A welded portal of 40 x 40 x 3 mm steel tube, with 4 mm outside corner radii, holds the cameras of an alignment machine. Six times in each portal, a level rail butts square against an upright post with their centre lines in one plane. This part stiffens such a joint, one above the rail and one below. When a setter pushes on the portal, the joint sees up to 60 N m in that plane. With 30 machines a year, 360 are needed, for use in a clean room.

By itself the joint is only as deep as the rail, 40 mm, so 60 N m puts 1.5 kN into the top and bottom of its weld. A triangle with 30 mm legs above and below makes it 100 mm deep and cuts that to 0.6 kN.

The gusset is laser cut from 10 mm S235 plate, which welds readily to the tube. Centred on the tube's 32 mm flat, it leaves 11 mm each side for a fillet weld clear of the rounded corners. Both toes end in a 4 mm edge instead of a point, which the arc would burn away. A square inner corner would foul the fillet weld between rail and post, which cannot be dressed flush there without grinding it away. That corner therefore has a chamfer of 6 mm by 45 degrees, which clears a weld with 4 mm legs by 1.4 mm. It has no holes or bends, and is the same either way up, so one flat blank serves all twelve places.

CAD program (CadQuery, mm):

```python
"""Portal gusset."""

import cadquery as cq

GUSSET = 30
GUSSET_T = 10
WELD_CHAMFER = 6  # clears the fillet weld between rail and post

result = (
    cq.Workplane("XY")
    .polyline([(WELD_CHAMFER, 0), (GUSSET, 0), (GUSSET, 4), (4, GUSSET), (0, GUSSET), (0, WELD_CHAMFER)])
    .close()
    .extrude(GUSSET_T)
)
```
